At the tip of a forklift's boom, two upright cheek plates hold the round housing in which the forks swivel. A load on the forks tries to roll this housing sideways. We need level plates that close the cheeks into a box, one near the bottom and one near the top.

- Datum: the swivel axis; distances in mm.
- Housing: 150 outside diameter.
- Cheeks: inner faces 64 to each side. They meet the housing and run back from it.
- A motor of 114 diameter hangs 148 behind the axis and passes through the upper plate's level. Keep at least 2 clear of it.
- Load: 12 kN m of roll. The two plates' middles are 187 apart in height, and the cheeks' middles 140 apart.
- All joints are welded.
- 240 a year.

Open cheeks would have to carry the roll by bending. Closed into a box, they carry it as shear: 12,000,000 / (2 x 140 x 187) = 230 N/mm round the walls. I make the webs of 12 mm S355, laser cut, with no bends.

The outline is what its neighbours leave. It is 128 mm wide to fit between the cheeks, with a 150 mm arc that lies against the housing. At the back a notch of 120 mm diameter goes round the motor and leaves 3 mm. Along each cheek the web is 79 mm long, which gives the seams a useful length.

The waist between notch and housing is only 13 mm. If it had to pass the full 230 x 79 = 18 kN without the housing's help, it would see 116 MPa in shear, a little over half of its shear yield. But it would also bend: 15 mm to the side of its middle it is 16.4 mm wide, and 18,000 x 15 / (12 x 16.4² / 6) = 500 MPa is well over the yield of 355 MPa. So the waist can't do without the housing, and the web must be welded to it along the whole arc. Each half of that seam is 77 mm long and takes 18 kN along the boom and 230 x 64 = 15 kN across it, together 23 kN: 300 N/mm, or 60 MPa on a 5 mm throat, which is light.

The lower level has no motor, but the same shape serves there, so one part covers both.

The part in OpenSCAD (millimetres):

```openscad
// Pivot web. Closes the cheeks into a box at each end of their seams, against the load's roll. Its origin is the pivot; the swivel motor hangs in its notch.

$fn = 192;

NOSE_HALF = 88;
NOSE_T = 12;
HOUSING_D = 150;
CHEEK_Y = NOSE_HALF - 2 * NOSE_T;
SWIVEL_MODULE = 4;
SWIVEL_TEETH = 40;
SWIVEL_PINION_TEETH = 34;
SWIVEL_PILOT = 126;

motor = -SWIVEL_MODULE * (SWIVEL_TEETH + SWIVEL_PINION_TEETH) / 2;

module panel(x0, x1, y0, y1) {
    translate([x0, y0])
        square([x1 - x0, y1 - y0]);
}

linear_extrude(NOSE_T)
    difference() {
        panel(motor + 30, 0, -CHEEK_Y, CHEEK_Y);
        circle(d = HOUSING_D);
        translate([motor, 0])
            circle(d = SWIVEL_PILOT - 6);
    }
```
